This small wheel drives a 120-tooth gear, 10 mm thick, of module 8 and 20° pressure angle, at 560 mm centres, in a guard that leaves 20 mm of width round the gear's mid-plane. It is gripped between the two flat friction linings of a slip clutch, 88 mm in outside diameter, and must turn freely on the clutch's 55 mm bush, which is of stainless 304, when the torque reaches 175 N m. It runs at about 10 rpm without lubrication, in spray, silt and twigs; the yearly need is five.

Centres and module leave 2 × 560 / 8 − 120 = 20 teeth, a pitch radius of 80 mm. That many teeth at 20° need no profile shift.

I cut it from 15 mm plate, 5 mm more than the gear, so the gear's full width stays in mesh if the two sit up to 2.5 mm out of line. The tooth force at slip is 175 / 0.08 = 2,190 N. The teeth meet only over the gear's 10 mm. Each is 13 mm wide at its foot, narrower than the hobbed tooth for which the usual factor 0.32 holds, so I take it as a beam with the force 16 mm above the foot: 6 × 2,190 × 16 / (10 × 13²) gives 124 MPa; 304 yields at about 210 MPa. Sharp tooth roots would raise the stress there, so they have a 2 mm radius. It fits in the 2 mm between the roots and the gear's tips.

Zinc would wear off the flanks and make the clutch's grip uncertain, so the material is stainless 304, laser-cut and passivated. The faces stay flat, without boss or keyway, because the linings carry the torque. A bore straight on the bush would run dry, 304 on 304, which can gall and seize, and then the clutch no longer slips. So the bore is 60 mm, turned after cutting, for a bronze ring, which is pressed in after passivating because the acid would attack it. The ring is 55.3 mm inside once fitted, which leaves 0.3 mm on the bush for slipping, and 14.5 mm long, so that its ends stay clear of the linings. The linings grip only outside the 60 mm bore, which raises the slip torque by 3% at the same spring force, so I ask the clutch's designer to have its nut set to 175 N m with this pinion in place. Each tooth is 0.6 mm thinner than nominal to give grit somewhere to go.

The model, in FreeCAD:

```python
"""Pinion."""

import math
import FreeCAD as App
import Part
from FreeCAD import Vector


def sin(degrees):
    return math.sin(math.radians(degrees))


def cos(degrees):
    return math.cos(math.radians(degrees))


def polar(radius, degrees):
    return Vector(radius * cos(degrees), radius * sin(degrees), 0)


MODULE = 8
PRESSURE = 20
PINION_TEETH, PINION_T, TOOTH_PLAY = 20, 15, 0.6
ROOT_R = 2  # rounds the tooth roots, below the reach of the gear's tips
CLUTCH_HUB_D = 55
CLUTCH_PLAY = 0.3
BRONZE_T = 2.35  # wall of the pressed-in bronze ring that slips on the clutch's bush


def spur_outline(teeth):
    """Involute teeth, each flank two arcs; a tooth points along x."""
    pitch = MODULE * teeth / 2
    base, root, tip = pitch * cos(PRESSURE), pitch - 1.25 * MODULE, pitch + MODULE
    involute = lambda r: math.degrees(math.tan(math.acos(base / r)) - math.acos(base / r))
    half = lambda r: 90 / teeth - math.degrees(TOOTH_PLAY / 2 / pitch) + involute(pitch) - involute(max(r, base))
    low = max(root, base)
    radii = [low, (low + pitch) / 2, pitch, (pitch + tip) / 2, tip]
    edges = []
    for k in range(teeth):
        mid = 360 * k / teeth
        rising = [polar(r, mid - half(r)) for r in radii]
        falling = [polar(r, mid + half(r)) for r in reversed(radii)]
        if low > root:
            edges.append(Part.LineSegment(polar(root, mid - half(low)), rising[0]))
        edges += [Part.Arc(*rising[:3]), Part.Arc(*rising[2:])]
        edges.append(Part.LineSegment(rising[-1], falling[0]))
        edges += [Part.Arc(*falling[:3]), Part.Arc(*falling[2:])]
        if low > root:
            edges.append(Part.LineSegment(falling[-1], polar(root, mid + half(low))))
        edges.append(Part.LineSegment(polar(root, mid + half(low)), polar(root, mid + 360 / teeth - half(low))))
    return Part.Face(Part.Wire([e.toShape() for e in edges]))


pinion = spur_outline(PINION_TEETH).extrude(Vector(0, 0, PINION_T))
roots = [
    e for e in pinion.Edges
    if e.BoundBox.ZLength > PINION_T / 2
    and math.hypot(e.CenterOfMass.x, e.CenterOfMass.y) < MODULE * (PINION_TEETH / 2 - 1)
]
pinion = pinion.makeFillet(ROOT_R, roots)
pinion = pinion.cut(Part.makeCylinder((CLUTCH_HUB_D + CLUTCH_PLAY) / 2 + BRONZE_T, PINION_T))

result = pinion
Part.show(result)
```
